- Shelf for the electronics inside a model aircraft's two-piece foam body, underside at z = 108. Datum: nose, x aft, y from the centre plane.
- At this height the foam walls' inner faces are at about y = ±47 (x = 252), ±42 (300), ±38 (380) and ±29 (498). Their outer faces are at about ±63, ±59, ±55 and ±44. Leave at least 3 mm of foam.
- Power board, 118 x 54 mm, centred at x = 315, on five M3 posts: x = 326.75 and 357.25 at y = ±15.25, and (263, 0).
- Speed controller, 58 x 28 mm, at (461, 0); receiver, 40 x 22 mm, at (398, -22). Both must come off.
- Two tail leads drop through near (423, 6); camera leads come up under the board's front half.
- Carries about 150 g at 4 g, so 6 N. 3,000 a year.

A flat shelf with a hole pattern and only 6 N on it is a laser job: 3 mm plywood, no tool, and holes true to each other.

The deck runs from x = 252 to 498, enough for board, receiver and controller in a row. It is 108 mm wide at the front and 78 mm at the rear, so its edges reach roughly 7 to 14 mm into the foam walls. They are glued into grooves there and need no brackets. The least foam is left outside the groove's upper edge near x = 380. The skin is at y = 55.17 there and the groove, with 0.1 mm for glue, at 52.10. That leaves 3.07 mm across, but the skin leans by 14.4°, so square to it there are only 3.07 x cos 14.4° = 2.97 mm. That is just short of the 3 mm, with nothing left for the tolerances of mould and cut, so the deck and its groove should lose 0.3 mm a side there, which leaves 3.3 mm.

Five 3.4 mm holes take the screws of the posts. A 14 x 18 mm hole at (423, 6) passes the tail leads between receiver and controller. A 46 x 70 mm window at x = 294 brings up the camera's leads, and it stops short of the posts at 326.75. The rest stays plain, so the controller and receiver can be held with hook-and-loop tape.

The part in CadQuery (millimetres):

```python
"""Equipment deck. Its underside is at z = 0 here, and at z = 108 in the aircraft."""

import cadquery as cq

PLY = 3
M3_CLEAR = 3.4
DECK_EDGE = [(252, 54), (380, 52), (498, 39)]
DECK_HOLE, DECK_WINDOW = (423, 6, 14, 18), (294, 0, 46, 70)  # for the tail's leads, and for the payload's: x, y, length, width
BOARD_X = 315
STACK_X = 27
STACK_PITCH = 30.5
STACK = [(STACK_X + i * STACK_PITCH / 2, k * STACK_PITCH / 2) for i in (-1, 1) for k in (-1, 1)]
XT60S = [(-52, 12.5, 180), (-52, -12.5, 0)]
POSTS = [*STACK, (XT60S[0][0], 0)]  # of the power board, from its middle; the fifth stands between its two XT60 connectors


def both_sides(edge):
    """An outline from its right half."""
    return [(x, -y) for x, y in edge if y] + edge[::-1]


def outline(points, corner):
    """A sketch through points, with round corners."""
    return cq.Sketch().polygon([*points, points[0]]).vertices().fillet(corner).reset()


deck = (
    cq.Workplane("XY")
    .placeSketch(outline(both_sides(DECK_EDGE), 5))
    .extrude(PLY)
    .pushPoints([(BOARD_X + x, y) for x, y in POSTS])
    .circle(M3_CLEAR / 2)
    .cutThruAll()
)
for x, y, length, width in (DECK_HOLE, DECK_WINDOW):
    deck = deck.cut(
        cq.Workplane("XY").center(x, y).rect(length, width).extrude(PLY).edges("|Z").fillet(3)
    )

result = deck
```
